Datum: middle of the head's face, x and y as seen from the front, depth backwards, mm. The part closes the back of a card reader's head, 100x159 and 21 deep.
- Front frame: seam at depth 10; rebate 1.1 inside the outline, 1.6 deep.
- Main board: back at depth 12.7; 3 mm case screws pass it at (±42, 62), (±43, -58).
- Tilting mount: four 3 mm screws at (±36, -10), (±36, -46). A hand may push or pull the head's upper edge, y 79.5, with 50 N.
- Service hatch: 66x44 at y 27.5, 2.2x6 screw at (0, 10) and, at x ±18, two tabs 10 wide and 1.5 thick that reach 2 mm behind the opening's upper edge. Behind it, module sockets (63x30.5 at y 32.75) and cable socket (27x24 at (-18, 8.5)) must be reachable, and nothing else.
- Cable grommet: neck 7x6 at (-11, 2.5).
- Speaker: Ø20 at y 61.5.
- Rubber tamper buffers: Ø5 at (32, -58), (-39, 52).
- Card holder: two barbs, 6x5 and 1.3 high, at (±16, -59).
- 20,000 a year.

The hatch must open on to the sockets and nothing else. So a 1.3 mm wall runs round that bay and ends 0.3 mm from the board. The hatch screw's 1.75 mm pilot ends blind for the same reason: if it ran right through its boss, a wire could reach the board beside the bay with the hatch off. It ends at depth 14.4: this leaves 1 mm of the boss closed and clears the screw's tip, at depth 15, by 0.6 mm.

ABS suits a shell with this many ribs and bosses, injection moulded with 2 mm walls. The case screws sit in wells that end 2 mm behind the board, so they clamp shell, board and frame bosses in one stack. The seam is left 0.2 mm open so that it can't take up that clamping force.

A 50 N pull on the upper edge acts 125 mm above the mount's lower screw row, so each upper screw takes about 87 N (50 N x 125 mm / 36 mm / 2). All four have a 6.2 mm boss that ends 0.7 mm clear of the board.

Rings on the inside locate speaker and buffers, with seven 2 mm sound holes behind the speaker. The grommet slides in from the hatch opening past two 0.4 mm nibs. The barbs drop into pockets with 0.15 mm of play, backed by raised pads.

The part in CadQuery (millimetres):

```python
"""Rear shell. z points out of the head's face, so depth is -z."""

import cadquery as cq

WIDTH, LENGTH, DEPTH = 100, 159, 21
END_RADIUS, TOP_CORNER, BOTTOM_CORNER, SIDE_TAPER = 400, 11, 18, 0.85
WALL, DRAFT, RIB = 2, 0.6, 1.3
PLAY, CUT_PLAY = 0.15, 0.25  # clearance a side, for moulded and for cut pieces
SEAM_Z = -10
BACK_Z = WALL - DEPTH
SHELL_Z = SEAM_Z - 0.2  # the seam stays open, so that the case screws clamp bosses and board
SHELL_SKIN = [(SHELL_Z, 0, 0), (-13, 0.2, 0.2), (-DEPTH, 4.2, 4.2)]
SHELL_ROOM = [(SEAM_Z + 2, 2.2, 2.2), (-12.5, 2.3, 2.3), (BACK_Z, 5.5, 5.5)]
SHOULDER_R, EDGE_R = 4, 1.5
LAP_INSET, LAP_HEIGHT = 1.1, 1.6  # lap of the seam
ARC_Y = LENGTH / 2 - END_RADIUS  # centre of the top edge's arc
BOARD_T = 1.6
MAIN_Z = -11.1
MAIN_BACK_Z = MAIN_Z - BOARD_T
CASE_SCREWS = [(side * x, y) for x, y in ((42, 62), (43, -58)) for side in (-1, 1)]
SWITCHES = [(32, -58), (-39, 52)]  # at opposite corners, so that no edge of the shell lifts unnoticed
BUFFER_D = 5
BIG_CLEAR = 3.3
BIG_PILOT = 2.4
BIG_BOSS = 6.2
SMALL_PILOT = 1.75
SMALL_BOSS = 4.8
WELL_D, WELL_BOSS, WELL_Z = 6.4, 9, MAIN_BACK_Z - WALL
BOSS_END_Z = MAIN_BACK_Z - 0.7
HATCH_PILOT_END_Z = BOSS_END_Z - 1  # blind, so that no wire reaches the board through it
HATCH, HATCH_Y, HATCH_SCREW_Y, LEDGE = (66, 44), 27.5, 10, 1.5
TAB = (10, 5)
TAB_XS = (-18, 18)
SAM_BAY, SAM_Y = (HATCH[0] - 2 * LEDGE, 30.5), 32.75
PLUG_BAY, PLUG_BAY_AT = (27, 24), (-18, 8.5)
BAY_WALL_Z = MAIN_BACK_Z - 0.3
GROMMET_NECK = (7, 6)
GROMMET_CORNER = 2.5
GROMMET_X = -11
GROMMET_NIB = 0.4
GROMMET_Y = HATCH_Y - HATCH[1] / 2 - GROMMET_NECK[1] / 2
SPEAKER_D = 20
SPEAKER_Y = 61.5
SOUND_HOLE = 2
SOUND_CIRCLE = 5
TONGUE_XS = (-16, 16)
BARB_Y, BARB_LENGTH, BARB_WIDTH, BARB = -61.5, 5, 6, 1.3
PIVOT_Y = -22
MOUNT_Y = -6
MOUNT_SCREWS = [(x, MOUNT_Y + y) for y in (18, -18) for x in (-36, 36)]


def level(z):
    return cq.Workplane("XY", origin=(0, 0, z))


def outline(side, end):
    """The head's outline, widest at its lower corners, set in at its sides and its bowed ends."""
    return (
        cq.Sketch()
        .trapezoid(WIDTH + 0.6 - 2 * side, LENGTH + 2, 90 - SIDE_TAPER)
        .push([(0, ARC_Y)])
        .circle(END_RADIUS - end, mode="i")
        .push([(0, -ARC_Y)])
        .circle(END_RADIUS - end, mode="i")
        .reset()
        .vertices(">Y")
        .fillet(TOP_CORNER - side)
        .reset()
        .vertices("<Y")
        .fillet(BOTTOM_CORNER - side)
        .reset()
    )


def hull(sections):
    sketches = [outline(side, end).moved(cq.Location((0, 0, z))) for z, side, end in sections]
    return cq.Workplane("XY").placeSketch(*sketches).loft(ruled=True)


def posts(places, d, z_from, z_to, taper=DRAFT):
    """Round bosses or their holes, narrowing from z_from to z_to."""
    return level(z_from).pushPoints(places).circle(d / 2).extrude(z_to - z_from, taper=taper)


def rounded_blocks(places, across, along, corner, z, height):
    """Upright blocks with rounded corners."""
    return level(z).pushPoints(places).rect(across, along).extrude(height).edges("|Z").fillet(corner)


def outward(places, by):
    return [(x + by if x > 0 else x - by, y) for x, y in places]


def bay(grow):
    """The room that the hatch opens: SAM sockets, cable plug and the hatch's tabs."""
    tabs = [((x, HATCH_Y + HATCH[1] / 2 - 1), (TAB[0] + 2, TAB[1] + 3)) for x in TAB_XS]
    sketch = cq.Sketch()
    for place, (across, along) in (((0, SAM_Y), SAM_BAY), (PLUG_BAY_AT, PLUG_BAY), *tabs):
        sketch = sketch.push([place]).rect(across + 2 * grow, along + 2 * grow)
    return sketch.reset().clean().vertices().fillet(0.6).reset()


mount_screws, hatch_screw = [(x, PIVOT_Y + y) for x, y in MOUNT_SCREWS], [(0, HATCH_SCREW_Y)]
pockets = [(x, BARB_Y + BARB_LENGTH / 2) for x in TONGUE_XS]  # for the holder's barbs

room = hull(SHELL_ROOM).faces("<Z").edges().fillet(1)
room = room.cut(  # the screw wells' bosses run into the wall
    level(BACK_Z)
    .pushPoints(outward(CASE_SCREWS, WELL_BOSS / 2))
    .slot2D(2 * WELL_BOSS, WELL_BOSS)
    .extrude(MAIN_BACK_Z - BACK_Z, taper=DRAFT)
)

shell = hull(SHELL_SKIN).edges(">>Z[2]").fillet(SHOULDER_R)
shell = shell.faces("<Z").edges().fillet(EDGE_R)
lip = level(SHELL_Z).placeSketch(outline(LAP_INSET + PLAY, LAP_INSET + PLAY)).extrude(LAP_HEIGHT - PLAY)
shell = shell.union(lip).cut(room)

# ledge for the hatch, which also roofs the board beside the bay; rings for speaker and buffers
shell = shell.union(
    rounded_blocks([(0, HATCH_Y)], HATCH[0] + 2 * LEDGE, HATCH[1] + 2 * LEDGE, 4, BACK_Z, LEDGE)
)
for places, r in (([(0, SPEAKER_Y)], SPEAKER_D / 2 + CUT_PLAY), (SWITCHES, BUFFER_D / 2 + 2 * CUT_PLAY)):
    shell = shell.union(level(BACK_Z).pushPoints(places).circle(r + RIB).circle(r).extrude(LEDGE))
shell = shell.union(
    rounded_blocks(pockets, BARB_WIDTH + 2 * RIB, BARB_LENGTH + 2 * RIB, 1, BACK_Z, LEDGE)
)

# a wall shuts the bay off from the guarded room
shell = shell.union(level(BACK_Z).placeSketch(bay(RIB)).extrude(BAY_WALL_Z - BACK_Z, taper=DRAFT))
shell = shell.cut(level(BACK_Z).placeSketch(bay(0)).extrude(BAY_WALL_Z - BACK_Z, taper=-DRAFT))

shell = shell.union(posts(mount_screws, BIG_BOSS, BACK_Z, BOSS_END_Z))
shell = shell.union(posts(hatch_screw, SMALL_BOSS, BACK_Z, BOSS_END_Z))

# hatch opening, the grommet's seat behind two nibs, sound holes
shell = shell.cut(rounded_blocks([(0, HATCH_Y)], *HATCH, 2, -DEPTH, WALL))
shell = shell.cut(rounded_blocks([(GROMMET_X, GROMMET_Y)], *GROMMET_NECK, GROMMET_CORNER, -DEPTH, WALL))
shell = shell.cut(
    level(-DEPTH)
    .center(GROMMET_X, GROMMET_Y + GROMMET_NECK[1] / 2)
    .rect(GROMMET_NECK[0] - 2 * GROMMET_NIB, GROMMET_NECK[1])
    .extrude(WALL)
)
speaker = level(-DEPTH).center(0, SPEAKER_Y)
shell = shell.cut(speaker.circle(SOUND_HOLE / 2).extrude(WALL))
shell = shell.cut(speaker.polarArray(SOUND_CIRCLE, 0, 360, 6).circle(SOUND_HOLE / 2).extrude(WALL))

shell = shell.cut(
    level(-DEPTH)
    .pushPoints(pockets)
    .rect(BARB_WIDTH + 2 * PLAY, BARB_LENGTH + 2 * PLAY)
    .extrude(BARB + PLAY)
)
shell = shell.cut(posts(CASE_SCREWS, WELL_D, -DEPTH, WELL_Z))
for places, d, z_to in (
    (CASE_SCREWS, BIG_CLEAR, MAIN_BACK_Z),
    (mount_screws, BIG_PILOT, MAIN_BACK_Z),
    (hatch_screw, SMALL_PILOT, HATCH_PILOT_END_Z),
):
    shell = shell.cut(posts(places, d, -DEPTH, z_to, 0))

result = shell
```
